The front of a tilting camera barrel needs a finish round its lens that guards the glass from knocks and stays out of the picture. Distances run forward from the tilt axis, along the line of sight. The zoom block's face lies at 74 mm, with three M2.5 threads evenly spaced on a 27.5 mm radius; the barrel shell's 2.5 mm flange lies on that face and must be held there. The shell leaves a recess 63 mm across and ends at 84 mm. The lens, that of a 30x zoom, is 41 mm across up to 77 mm, and its glass, 36 mm across there, domes out to 80.5 mm. We fit 400 a year, and weight this far forward upsets the barrel's balance.

The ring does two jobs with one set of screws: three countersunk M2.5 screws pass through it and the shell's flange into the block, and so clamp the shell.

Black acetal turns cleanly, reflects little and weighs about 15 g here. The ring is 7 mm thick and ends 0.5 mm behind the shell's edge, so the glass sits 3 mm behind the ring and 3.5 mm behind that edge. This keeps a flat thing that strikes across the front off the glass; a finger or a corner can still reach it through the opening.

The bore starts at 42 mm, which clears the lens by 0.5 mm all round, and opens to 47.5 mm at the front to keep out of the view: from the rim of the glass it leaves 41 degrees clear off the line of sight, and the widest picture of a 30x zoom takes about 36 at its corners. The opening leaves a 7.5 mm wide face, and the 5.7 mm countersinks have at least 0.6 mm of material on either side. The outside is 62.5 mm, an easy fit in the recess.

The part in build123d (millimetres):

```python
"""Lens ring."""

import math
from functools import cache
from build123d import *

SHELL_WALL = 2.5
BARREL_FRONT = 84
ZOOM_FRONT = -74
LENS_SCREW_R = 27.5
CLEARANCE = {2.5: 2.9, 3: 3.4, 4: 4.5, 5: 5.5, 6: 6.6, 8: 9, 10: 11}
SUNK_HEAD = 2.24  # ISO 10642, times the thread
DOWN = (0, 0, -1)


def sin(angle):
    return math.sin(math.radians(angle))


def cos(angle):
    return math.cos(math.radians(angle))


def tan(angle):
    return math.tan(math.radians(angle))


def oblong(x0, x1, y0, y1, r=0):
    return [(x0, y0, r), (x1, y0, r), (x1, y1, r), (x0, y1, r)]


def round_about(r, angles):
    return [(r * cos(a), r * sin(a)) for a in angles]


def corner(points, k, closed=True):
    """A corner, its radius, the directions into and out of it, and its turn to the left in degrees."""
    p = Vector(*points[k][:2])
    into = (p - Vector(*points[k - 1][:2])).normalized() if closed or k else None
    out = (Vector(*points[(k + 1) % len(points)][:2]) - p).normalized() if closed or k < len(points) - 1 else into
    into = out if into is None else into
    return p, points[k][2] if len(points[k]) > 2 else 0, into, out, math.degrees(math.atan2(into.cross(out).Z, into.dot(out)))


def rounded(points, closed=True):
    """The lines and arcs of an outline."""
    ends, edges = [], []
    for k in range(len(points)):
        p, r, into, out, turn = corner(points, k, closed)
        back = r * tan(abs(turn) / 2)
        ends.append((p - into * back, p + out * back, into))
    for k, (a, b, into) in enumerate(ends):
        if (b - a).length > 1e-6:
            edges.append(Edge.make_tangent_arc(a, into, b))
        if (closed or k < len(ends) - 1) and ((onward := ends[(k + 1) % len(ends)][0]) - b).length > 1e-6:
            edges.append(Edge.make_line(b, onward))
    return Wire(edges)


def outline(points, plane=Plane.XY):
    with BuildSketch(plane) as sketch:
        add(Face(rounded(points)))
    return sketch.sketch


def spun(points, about="z", mode=Mode.ADD):
    """Revolves a section of (radius, place along the axis) about z or y."""
    plane, axis = {"z": (Plane.XZ, Axis.Z), "y": (Plane.XY, Axis.Y)}[about]
    revolve(outline(points, plane), axis, mode=mode)


def at_z(spots, z):
    return [(x, y, z) for x, y in spots]


CUT = Mode.SUBTRACT


def drilled(spots, along, d, depth, blind=False, **work):
    """Rows of a hole table. depth: of the full diameter, or of the metal that a through hole passes."""
    return [dict(at=tuple(p), along=tuple(along), d=d, depth=depth, blind=blind, **work) for p in spots]


def sunk(m, spots, along, depth):
    return drilled(spots, along, CLEARANCE[m], depth, countersink=round(SUNK_HEAD * m + 0.1, 1))


def drill(table):
    """Cuts the holes of a table; threads stand at their major diameter."""
    tools = []
    for h in table:
        r, where = h.get("ream", h["d"]) / 2, Plane(h["at"], z_dir=h["along"])
        mouth = h.get("tap", 2 * r) / 2
        section = [(0, -1), (mouth, -1)]
        if wide := h.get("countersink", 0) / 2:
            section = [(0, -1), (wide, -1), (wide, 0), (mouth, wide - mouth)]
        if h["blind"]:
            section += [(mouth, h["tap_depth"]), (r, h["tap_depth"])] if "tap" in h else []
            section += [(r, h["depth"]), (0, h["depth"] + r / tan(59))]
        else:
            section += [(mouth, h["depth"] + 0.5), (0, h["depth"] + 0.5)]
        tools.append(where.location * Solid.revolve(Face(Wire.make_polygon([(x, 0, z) for x, z in section])), 360, Axis.Z))
    add(tools, mode=CUT)


def turn(shape):
    """Revolves a turned piece: outside and inside are (diameter, z) with z rising, grooves (diameter, from, to)."""
    outside, inside = shape["outside"], shape.get("inside") or [(0, shape["outside"][0][1]), (0, shape["outside"][-1][1])]
    spun([(p[0] / 2, *p[1:]) for p in outside + inside[::-1]])
    for d, z0, z1 in shape.get("grooves", []):
        spun(oblong(d / 2, d / 2 + 10, z0, z1), mode=CUT)


def steps(*rows, ends=0.5):
    """An outside from (diameter, from, to) rows, with a chamfer at each end; a negative one for a bore."""
    points = [p for d, z0, z1 in rows for p in ((d, z0), (d, z1))]
    (d0, z0), (d1, z1), c = points[0], points[-1], abs(ends)
    return [(d0 - 2 * ends, z0), (d0, z0 + c), *points[1:-1], (d1, z1 - c), (d1 - 2 * ends, z1)]


def turned(shape, table=()):
    with BuildPart() as piece:
        turn(shape)
        if table:
            drill(table)
    return piece.part


LENS_SCREWS = round_about(LENS_SCREW_R, (90, 210, 330))
LENS_SEAT = -ZOOM_FRONT + SHELL_WALL
LENS_RING = dict(outside=steps((62.5, LENS_SEAT, BARREL_FRONT - 0.5), ends=0.3), inside=[(42, LENS_SEAT), (42, LENS_SEAT + 1.5), (47.5, BARREL_FRONT - 0.5)])
LENS_RING_HOLES = sunk(2.5, at_z(LENS_SCREWS, BARREL_FRONT - 0.5), DOWN, BARREL_FRONT - 0.5 - LENS_SEAT)


@cache
def make_lens_ring():
    return turned(LENS_RING, LENS_RING_HOLES)


result = make_lens_ring()
```
